- Carry a sloping ramp, on which an air cylinder pushes a clamp jaw downhill.
- Datum: the top of a mild steel base, on the post's axis. The axis is 37 mm behind the base's front edge.
- The ramp is 75 mm wide. Its underside is 141 mm above the datum and falls towards the rear at 55 degrees.
- A 10 mm gusset is welded to the post's rear face.
- Four M8 cap screws hold the base, 28 mm either side of centre. Two go in from above, 11 mm behind its front edge; their heads are 13 mm across. The other two come up from below, 96 mm behind that edge, and their heads lie under the base.
- The cylinder's 188 N acts on a line 124 mm from the datum.
- Indoors, painted; ten a year.

The screw heads limit the width: they begin 21.5 mm from the centre plane. A 40 mm square tube reaches 20 mm and clears them. A 50 mm tube would run into them.

The cylinder bends the post with 188 N x 0.124 m = 23 N m. For 40 x 3 mm tube, with a section modulus near 4,800 mm³, that is about 5 MPa even without the gusset.

The tube is mild steel S235, sawn square below and at 55 degrees above, so the ramp lies on the whole cut. The front side ends up about 169 mm high and the rear about 112 mm.

Base and ramp seal the tube when they are welded on. A 4 mm hole in one side, about 84 mm up, vents it.

The model, in CadQuery:

```python
"""Clamp post."""

from math import cos, radians, sin
import cadquery as cq

TUBE_WALL = 3
VENT = 4
LEG_Z, LEG_L = 95.5, 685
FRAME_TOP = LEG_Z + LEG_L
STATION_T = 19.5
STATION_Z = FRAME_TOP + STATION_T
LINE_Y, LINE_Z = 182, 1150
FOOT_T = 12
SLAB_T = 15
COLUMN_H = 298
CAP_Z = FOOT_T + COLUMN_H
CLAMP_SLOPE = 55
SLOPE_SIN, SLOPE_COS = sin(radians(CLAMP_SLOPE)), cos(radians(CLAMP_SLOPE))
RAMP_DROP = 28
CLAMP_POST = 40
CLAMP_POST_Y = 38
CLAMP_BASE_TOP = STATION_Z + CAP_Z + 2 * SLAB_T
RAMP_OVER_POST = LINE_Z - CLAMP_BASE_TOP + ((LINE_Y - CLAMP_POST_Y) * SLOPE_SIN - RAMP_DROP - SLAB_T) / SLOPE_COS


def tube(size, wall, length):
    """Square tube along z, with an outer corner radius of 1.5 walls."""
    inside = size - 2 * wall
    bore = cq.Workplane("XY").rect(inside, inside).extrude(length).edges("|Z").fillet(0.5 * wall)
    return cq.Workplane("XY").rect(size, size).extrude(length).edges("|Z").fillet(1.5 * wall).cut(bore)


saw_plane = cq.Plane(origin=(0, 0, RAMP_OVER_POST), xDir=(1, 0, 0), normal=(0, SLOPE_SIN, SLOPE_COS))
offcut = cq.Workplane(saw_plane).rect(4 * CLAMP_POST, 4 * CLAMP_POST).extrude(2 * CLAMP_POST)

vent = (
    cq.Workplane("YZ", origin=(-CLAMP_POST / 2 - 0.5, 0, RAMP_OVER_POST * 0.6))
    .circle(VENT / 2)
    .extrude(TUBE_WALL + 1)
)

result = tube(CLAMP_POST, TUBE_WALL, RAMP_OVER_POST + CLAMP_POST).cut(offcut).cut(vent)
```
